- Carries 30 A from a supply lead to the fixed contact of one switch pole in a busway unit, and holds that pole's arc chute.
- It lies flat on a moulded base. Datum: the contact's screw, M4, which comes from behind.
- Lead: a ring lug under an M4 screw, 26 mm from the datum. It is connected from the front, when the base's back is out of reach.
- Base: a 4.5 mm hole at 14.75 mm for fixing, and 10 mm pockets behind both screws. Ribs 13.6 mm apart stand beside the contact.
- Chute: two 1.5 mm thick insulating cheeks, 22 mm apart inside. Each has a slot 5.1 mm long and 2.1 mm high on the base's face, centred at 10.5 mm.
- Room: 34 mm between barriers; the base ends 36 mm from the datum.
- Warm, dry indoor air.
- 9,000 a year, one for each of three poles.

Copper ETP, 2 mm thick, carries the current and ties the chute together in one flat blank. At 9,000 a year it is punched in a die, then tinned so that its screwed joints stay sound.

The strip is 13 mm wide, to pass between the ribs. Its narrowest section on the current's way is at the 4 mm fixing hole: (13 - 4) × 2 = 18 mm², or 1.7 A/mm².

Three holes lie in line. The contact's is a plain 4.5 mm, for the screw from behind. The lead's is 5.4 mm and takes a pressed-in M4 nut, so nobody needs to reach behind the base. The third takes a flush stud that holds the link down. The pockets let screw head and nut bear on copper, with no plastic in the current joints.

Between contact and lead, the link widens to 22 mm and spaces the cheeks. A 5 mm tab on each side passes through the cheek's slot and is spread outside it, which locks the chute without screws.

The part in build123d (millimetres):

```python
"""Line link, drawn with its tabs already spread; blank = True gives it as punched, with straight tabs.

The origin is on the base's face, 3 mm from the contact's screw toward the lead, which lies along +y.
"""

from math import atan2, degrees, dist
from build123d import *

def heading(start, end):
    return degrees(atan2(end[1] - start[1], end[0] - start[0]))


SHEET = 1.5
PLATE = 2
M4_HOLE = 4.5
M4_CLINCH = 5.4
LINK_W = 13
LUG_Z, LOW_CLIP, HIGH_CLIP, LOAD_JAW, LINE_JAW, TERMINAL = 79, 101.5, 132.5, 185, 216, 242
CHUTE_W = 22
CHUTE_L = 26
CHUTE_Z = 219
TAB_W = 8
LINK_TAB_W, LINK_TAB_Z = 5, 7.5
LINK_L = LOW_CLIP - LUG_Z
LINK_STUD = LINK_L / 2
STUD_ROWS = LUG_Z + LINK_STUD, HIGH_CLIP + LINK_STUD, LOAD_JAW - LINK_STUD, TERMINAL - LINK_STUD


def bar(start, end, width, mode=Mode.ADD):
    with Locations((Vector(start) + Vector(end)) / 2):
        SlotCenterToCenter(dist(start, end), width, rotation=heading(start, end), mode=mode)


def holes(d, *points):
    with Locations(*points):
        Circle(d / 2, mode=Mode.SUBTRACT)


def chute_plan(blank, length=CHUTE_L, tab=TAB_W):
    """A plate between the arc chute's cheeks, with two tabs that are spread outside them."""
    with BuildSketch() as plan:
        RectangleRounded(CHUTE_W, length, 1)
        Rectangle(CHUTE_W + 2 * SHEET + (2.4 if blank else 0), tab)
        if not blank:
            with GridLocations(CHUTE_W + 2 * SHEET + 1, 0, 2, 1):
                Rectangle(1, 1.2 * tab)
    return plan.sketch


blank = False

jaw, terminal = (0, LINE_JAW - CHUTE_Z), (0, TERMINAL - CHUTE_Z)
with BuildPart() as link:
    with BuildSketch():
        with Locations((0, LINK_TAB_Z)):
            add(chute_plan(blank, LINK_TAB_W + 3, LINK_TAB_W))
        with Locations(jaw):
            RectangleRounded(LINK_W, LINK_W, 2)
        bar(jaw, terminal, LINK_W)
        holes(M4_HOLE, jaw)
        holes(M4_CLINCH, terminal)
        holes(4, (0, STUD_ROWS[-1] - CHUTE_Z))
    extrude(amount=PLATE)

result = link.part
```
